Needed: 10,000 a year of the part that closes the back of a servo motor and holds its rear bearing, power socket and encoder. Datum: joint face with the housing and shaft axis; depths run rearward, y is up.

- Housing: register 121.95 once the stator is shrunk in, 5.5 deep; M5 threads at (−35.5, 58) and each quarter turn.
- Bearing seat: steel ring, 54 outside, 18 long, from 10.5 to 28.5, grooved 3 × 0.8 at mid-length. Load 320 N across. Inside the ring a wave spring, 46.4 outside and 39.4 inside, presses on the casting at 28.5 with 290 N rearward.
- Winding plug inside reaches depth 18.3.
- Power socket: 35 square, M3 at 27 square, centred at depth 21, seat 82 from the axis toward −x. Four leads pass inward; one needs an M4 earth point.
- Encoder: seat at 41, three M3 on a 54 circle; the shaft, 19 mm across here, passes through to it.
- Encoder cap: seat at 43, bore 72, 3.5 deep; M3 at (−24, 41) and each quarter turn.
- IP65 at every joint.

Five neighbours meet here, at several depths and on one side. A die casting in aluminium A380 gives them all in one piece, with one slide for the socket's box, and it grips the grooved steel ring.

An 11 mm plate takes the M5 screws. Behind it a drum of 124 mm with a 4 mm end wall encloses the plug and bearing hub, and six ribs carry the bearing load outward.

The 40 mm box stands out to 82 mm. A 20 mm window lets the four leads through to the inside, where a boss offers the M4 earth thread.

The turned spigot is 121.92 mm, 0.03 under its register, with a groove for a 1.5 mm O-ring. The cap's spigot is 71.94 mm and 3 high, so it centres the cap without touching the bottom. Socket, encoder and cap threads are blind, which keeps water from following the screws.

The part in CadQuery (millimetres):

```python
"""Rear shield. z = 0 is the motor's front mounting face: the joint face with the housing lies at z = -86, and depths run from it toward -z."""

from math import cos, radians, sin, tan
import cadquery as cq

FRAME = 130
FLANGE_L = 16
TUBE_D, HOUSING_L = 128, 70
BLOCK_IN = 19.5
BLOCK_OUT = 42.5
TIE_AT = (-35.5, 58)
HOUSING_REAR = -FLANGE_L - HOUSING_L
REAR_REGISTER = 122
SPIGOT_L, SPIGOT_WALL, SPIGOT_PLAY = 5, 3, 0.08
CORD_DEEP = 1.15
CORD_WIDE = 2
RIB_T = 3
REAR_BEARING_Z = -112
REAR_SEAT_D = 54
REAR_SEAT_L = 18
SPRING_GAP, SHIELD_HOLE_D = 2.5, 28
PLATE_T, DRUM_D, DRUM_END, DRUM_WALL = 11, 124, -121.5, 4
SHIELD_FINS, SHIELD_FIN_T, SHIELD_FIN_PITCH = 4, 3, 6.3
BOX_W, BOX_X, BOX_Z, BOX_FLOOR, BOX_WINDOW_D = 40, -82, -107, -60, 20
POWER_PITCH = 27
POWER_FLANGE = 35
EARTH_BOSS_AT, EARTH_BOSS_Z = (-41.5, 24), -107
BOSS_D, CAP_SEAT, CAP_SPIGOT_D, CAP_SPIGOT_L = 84, -129, 72, 3
EAR_X, EAR_Y, CAP_SCREW_AT = (-29, -10), 45.5, (-24, 41)
ENCODER_Z = -127
ENCODER_PCD = 54
CAP_THREAD = 6.5
ENCODER_THREAD = 6.5
EARTH_THREAD = 8.5
POWER_THREAD = 7.5
STOCK = 0.5  # what a casting has over its machined faces
DRAFT_OUT, DRAFT_IN, DRAFT_SHORT = 1, 2, 4
CORED_DEEP = 7.5
XY = cq.Plane.XY()
SIDE = cq.Plane(origin=(0, 0, 0), xDir=(0, 0, 1), normal=(-1, 0, 0))  # the motor's socket side: along the shaft, up, outward


def polar(r, angle):
    return r * cos(radians(angle)), r * sin(radians(angle))


def quarters(at):
    x, y = at
    return [(x, y), (-y, x), (-x, -y), (y, -x)]


def square(u, v, pitch):
    return [(u + a * pitch / 2, v + b * pitch / 2) for a in (-1, 1) for b in (-1, 1)]


def around(tool, count, start=0):
    """Copies of a body, evenly spaced about the shaft."""
    body = tool.val()
    return cq.Workplane("XY").newObject(
        [body.rotate(cq.Vector(0, 0, 0), cq.Vector(0, 0, 1), start + k * 360 / count) for k in range(count)]
    )


def pads(boxes, w0, w1, draft=0, r=0, on=XY):
    """Rectangles (u0, u1, v0, v1) on a plane, extruded from w0 to w1."""
    outline = cq.Sketch()
    for u0, u1, v0, v1 in boxes:
        outline = outline.push([((u0 + u1) / 2, (v0 + v1) / 2)]).rect(abs(u1 - u0), abs(v1 - v0))
    outline = outline.reset()
    if r:
        outline = outline.vertices().fillet(r).reset()
    return cq.Workplane(on).workplane(offset=w0).placeSketch(outline).extrude(w1 - w0, taper=draft)


def pad(u0, u1, v0, v1, w0, w1, **how):
    return pads([(u0, u1, v0, v1)], w0, w1, **how)


def turned(profile, at=((0, 0),), on=XY):
    """A profile of (radius, height), revolved about the plane's normal at each place."""
    one = cq.Workplane("XZ").polyline(profile).close().revolve(360, (0, 0, 0), (0, 1, 0)).val()
    return cq.Workplane(on).pushPoints(at).eachpoint(lambda place: one.moved(place), True)


def posts(at, d, w0, w1, draft=0, on=XY):
    return turned([(0, w0), (d / 2, w0), (d / 2 - abs(w1 - w0) * tan(radians(draft)), w1), (0, w1)], at, on)


def disc(d, w0, w1, draft=0):
    return posts([(0, 0)], d, w0, w1, draft)


TAP_DRILL = {3: 2.5, 4: 3.3, 5: 4.2, 6: 5}
PITCH = {3: 0.5, 4: 0.7, 5: 0.8, 6: 1}


def tapped(at, m, w0, w1, on=XY):
    """Blind holes, threaded from w0 to w1 and drilled three pitches further."""
    way, r = (1 if w1 > w0 else -1), TAP_DRILL[m] / 2
    floor = w1 + way * 3 * PITCH[m]
    return turned([(0, w0), (m / 2, w0), (m / 2, w1), (r, w1), (r, floor), (0, floor + way * r * tan(radians(31)))], at, on)


def cored(at, m, w0, way, on=XY):
    """The tapered lead that a die's pin leaves for a tapped hole."""
    return posts(at, TAP_DRILL[m], w0, w0 + way * 2.8 * TAP_DRILL[m], draft=3, on=on)


def fin_blocks(z0, z1, draft, reach=FRAME / 2):
    return around(pads([(BLOCK_IN, BLOCK_OUT, 43, reach), (-BLOCK_OUT, -BLOCK_IN, 43, reach)], z0, z1, draft, 0.8), 4)


def spigot_cut(d, face, way):
    """What the lathe takes off a shield: its joint face, the spigot with its O-ring groove and lead-in, and the spigot's end."""
    r = (d - SPIGOT_PLAY) / 2
    steps = [(100, 0), (r, 0), (r, 1.2), (r - CORD_DEEP, 1.2), (r - CORD_DEEP, 1.2 + CORD_WIDE), (r, 1.2 + CORD_WIDE), (r, SPIGOT_L - 0.5), (r - 0.5, SPIGOT_L),
             (r - SPIGOT_WALL - 1, SPIGOT_L), (r - SPIGOT_WALL - 1, SPIGOT_L + 1), (100, SPIGOT_L + 1)]
    return turned([(radius, face + way * z) for radius, z in steps])


def seat_outside(d, length):
    """A seat ring's outside, with the groove that keys it in the casting."""
    return [(d / 2, 0), (d / 2, length / 2 - 1.5), (d / 2 - 0.8, length / 2 - 1.5), (d / 2 - 0.8, length / 2 + 1.5), (d / 2, length / 2 + 1.5), (d / 2, length)]


REAR_SEAT_Z = REAR_BEARING_Z - SPRING_GAP


def cap_rim(z0, z1):
    """The round with four ears that the shield's boss and the cap's flange share."""
    ear = pad(*EAR_X, 24, EAR_Y, z0, z1, draft=DRAFT_IN, r=3)
    return disc(BOSS_D, z0, z1, draft=DRAFT_IN).union(around(ear, 4))


ENCODER_SCREWS = [polar(ENCODER_PCD / 2, angle) for angle in (0, 120, 240)]
SHIELD_PARTING = BOX_Z + BOX_W / 2


def shield_box_room():
    """The room behind the power socket and its window into the motor."""
    half = POWER_FLANGE / 2 - 1.5
    return (
        pad(BOX_Z - half, BOX_Z + half, -half, half, -BOX_X, -BOX_FLOOR, draft=DRAFT_OUT, on=SIDE)
        .cut(posts(square(BOX_Z, 0, POWER_PITCH), 6, -BOX_X, -BOX_FLOOR, draft=-DRAFT_OUT, on=SIDE))
        .cut(pads([(u - 2, u + 2, v - 2, v + 2) for u, v in square(BOX_Z, 0, 2 * half)], -BOX_X, -BOX_FLOOR, on=SIDE))
        .union(cored(square(BOX_Z, 0, POWER_PITCH), 3, -BOX_X, -1, SIDE))
        .union(posts([(BOX_Z + 2, 0)], BOX_WINDOW_D, -BOX_FLOOR, -BOX_FLOOR - 7, draft=DRAFT_SHORT, on=SIDE))
    )


def shield_room():
    room = disc(REAR_REGISTER - 2 * SPIGOT_WALL, HOUSING_REAR + SPIGOT_L + STOCK, DRUM_END + DRUM_WALL, draft=1.5)
    return room.faces("<Z").edges().fillet(1.5)


def rear_shield_casting():
    face, back, floor = HOUSING_REAR + STOCK, HOUSING_REAR - PLATE_T, DRUM_END + DRUM_WALL
    part = disc(DRUM_D, back, DRUM_END, draft=1.5).faces("<Z").edges().fillet(2.5)
    for end, draft in ((back, DRAFT_OUT), (face, DRAFT_SHORT)):
        part = part.union(disc(TUBE_D, SHIELD_PARTING, end, draft=draft)).union(fin_blocks(SHIELD_PARTING, end, draft))
    part = part.union(disc(REAR_REGISTER + 2 * STOCK + 0.4, face, face + SPIGOT_L, draft=DRAFT_IN))

    middles = [(BLOCK_IN + BLOCK_OUT) / 2 + (k - (SHIELD_FINS - 1) / 2) * SHIELD_FIN_PITCH for k in range(SHIELD_FINS)]
    fins = (
        pads([(x - SHIELD_FIN_T / 2, x + SHIELD_FIN_T / 2, 40, FRAME / 2 - 0.25) for x in middles], back, DRUM_END + 0.4, DRAFT_OUT)
        .faces("<Z").edges(">Y").fillet(3)
    )
    box = (
        pad(BOX_X - 2, -56, -BOX_W / 2, BOX_W / 2, SHIELD_PARTING, SHIELD_PARTING - BOX_W, draft=DRAFT_OUT)
        .cut(pad(BOX_X - 10, BOX_X, -BOX_W, BOX_W, SHIELD_PARTING + 1, SHIELD_PARTING - BOX_W - 1))
        .faces("<Z").edges("not <X").fillet(1)
    )
    part = (
        part.union(around(fins, 2))
        .union(box)
        .union(cap_rim(DRUM_END, CAP_SEAT - STOCK))
        .union(disc(CAP_SPIGOT_D + 2 * STOCK + 0.2, CAP_SEAT - STOCK, CAP_SEAT - CAP_SPIGOT_L - STOCK, draft=DRAFT_IN))
        .cut(disc(CAP_SPIGOT_D - 4, CAP_SEAT - CAP_SPIGOT_L - STOCK, DRUM_END, draft=3))
        .union(posts(ENCODER_SCREWS, 8, DRUM_END, ENCODER_Z - STOCK, draft=DRAFT_SHORT))
        .cut(shield_room())
        .cut(shield_box_room())
    )

    # Pockets behind the fin blocks, the box and the cap's boss
    pocket = (
        cq.Workplane("XY", origin=(0, 0, face))
        .polyline([(23, 62), (23, 59.2), (37, 51.5), (39.5, 51.5), (39.5, 62)]).close()
        .extrude(-CORED_DEEP, taper=3)
    )
    part = part.cut(around(pocket, 4))
    for at, d in (((-25.3, 60), 4.5), ((-38.6, 51.6), 3)):
        part = part.cut(posts(quarters(at), d, face, face - CORED_DEEP, draft=3))
    part = (
        part.cut(posts(quarters(TIE_AT), 5, face, back, draft=3))
        .cut(pads([(-70.5, -62.5, way * 13.3, way * 17.5) for way in (1, -1)], face, face - CORED_DEEP - 1.5, 3, 1.5))
        .cut(turned([(36.3, floor), (39.7, floor), (39.4, floor - 5), (36.6, floor - 5)]))
        .cut(posts(quarters((-16.5, 39.5)), 5, floor, floor - CORED_DEEP, draft=3))
    )

    # Bearing hub, ribs and earth boss
    grow = 5.5 * tan(radians(3))
    rib = pad(29, 58.5, -RIB_T / 2, RIB_T / 2, floor, floor + 9, draft=3)
    web = pad(35 - grow, 41 + grow, -RIB_T / 2 - grow, RIB_T / 2 + grow, floor - 5.5, floor, draft=3)
    return (
        part.union(disc(REAR_SEAT_D + 8, floor, REAR_SEAT_Z + REAR_SEAT_L, draft=DRAFT_IN))
        .union(around(rib, 6, 30))
        .union(around(web, 6, 30))
        .union(posts([EARTH_BOSS_AT], 9.5, floor, EARTH_BOSS_Z, draft=3))
        .cut(cored([EARTH_BOSS_AT], 4, EARTH_BOSS_Z, -1))
        .cut(cored(quarters(CAP_SCREW_AT), 3, CAP_SEAT - STOCK, 1))
        .cut(cored(ENCODER_SCREWS, 3, ENCODER_Z - STOCK, 1))
        .cut(turned([(0, REAR_SEAT_Z), *[(r, REAR_SEAT_Z + z) for r, z in seat_outside(REAR_SEAT_D, REAR_SEAT_L)], (0, REAR_SEAT_Z + REAR_SEAT_L)]))
        .cut(turned([(0, REAR_SEAT_Z), (18, REAR_SEAT_Z), (17.8, floor), (SHIELD_HOLE_D / 2, floor), (SHIELD_HOLE_D / 2 - 0.3, DRUM_END), (0, DRUM_END)]))
    )


r, end = (CAP_SPIGOT_D - 0.06) / 2, CAP_SEAT - CAP_SPIGOT_L
result = (
    rear_shield_casting()
    .cut(spigot_cut(REAR_REGISTER, HOUSING_REAR, 1))
    .cut(turned([(54, CAP_SEAT), (r, CAP_SEAT), (r, end + 0.5), (r - 0.5, end), (0, end), (0, end - 1), (54, end - 1)]))
    .cut(disc(ENCODER_PCD + 10, ENCODER_Z, end))
    .cut(posts(quarters(TIE_AT), 5.5, HOUSING_REAR, HOUSING_REAR - PLATE_T))
    .cut(tapped(quarters(CAP_SCREW_AT), 3, CAP_SEAT, CAP_SEAT + CAP_THREAD))
    .cut(tapped(ENCODER_SCREWS, 3, ENCODER_Z, ENCODER_Z + ENCODER_THREAD))
    .cut(tapped([EARTH_BOSS_AT], 4, EARTH_BOSS_Z, EARTH_BOSS_Z - EARTH_THREAD))
    .cut(tapped(square(BOX_Z, 0, POWER_PITCH), 3, -BOX_X, -BOX_X - POWER_THREAD, SIDE))
)
```
